We need the wiping cloth for a robot that vacuum holds on a window. It cleans, and it is also the seal that keeps most of the air out. Measure from the centre of the plate that carries it.

The plate is 240 wide (x) and 237 long at its corners, growing to 243 toward the middle. At both ends a notch for the tracks, 101 wide, starts at y ±79.5. Bumpers 2.3 wide stand along the plate's edge at the corners, where |x| > 105 and |y| > 104. Air is drawn through a grille whose hole centres lie within x ±77 and y ±42. Four sensing ports, 10 mm across, stand through the cloth at (±96.5, ±94.5).

Between plate and glass there are 4 mm: 3 mm for the cloth, and 1 mm behind it for the hook and loop fastener that holds it on the plate. The fastener's loop sheet and a binding along the outer edge are sewn to the cloth's back. The cloth is pressed on with about 12 N, gets wet, and is washed often. 60,000 a year go out with the robots.

One flat piece of microfibre does both jobs if it closes all round the suction area, so I die cut it from 3 mm sheet as a frame.

The window in the middle is 155 x 98 mm with R6 corners. That leaves 42 mm of cloth at the leading and trailing sides, where it wipes, and 30 mm between the window and each track notch, which is the shortest way for leaking air. A larger window would give the vacuum more glass to act on, but would thin that band.

The outline stays 0.4 mm inside the plate's sides. Its notches are 103 mm wide, 1 mm clear of the plate's on each side, so no loose edge reaches the tracks. The corners have R26 where the plate is much sharper, which keeps the cloth off the bumpers. Holes of 10.6 mm pass the ports.

CAD program (CadQuery, mm):

```python
"""Microfibre pad."""

import cadquery as cq

WINDOW = (155, 98)
PORT_AT = (96.5, 94.5)
PORT_D = 10
PAD_T = 3
HALF_PAD = [(119.6, 118.2, 26), (51.5, 121.2, 8), (51.5, 78.8, 8), (-51.5, 78.8, 8), (-51.5, 121.2, 8), (-119.6, 118.2, 26)]
PAD = HALF_PAD + [(-x, -y, r) for x, y, r in HALF_PAD]

pad = cq.Workplane("XY").polyline([(x, y) for x, y, _ in PAD]).close().extrude(PAD_T)
for x, y, r in PAD:
    pad = pad.edges(cq.selectors.NearestToPointSelector((x, y, PAD_T / 2))).fillet(r)

window = cq.Workplane("XY").rect(*WINDOW).extrude(PAD_T).edges("|Z").fillet(6)
ports = (
    cq.Workplane("XY")
    .rarray(2 * PORT_AT[0], 2 * PORT_AT[1], 2, 2)
    .circle(PORT_D / 2 + 0.3)
    .extrude(PAD_T)
)

result = pad.cut(window).cut(ports)
```
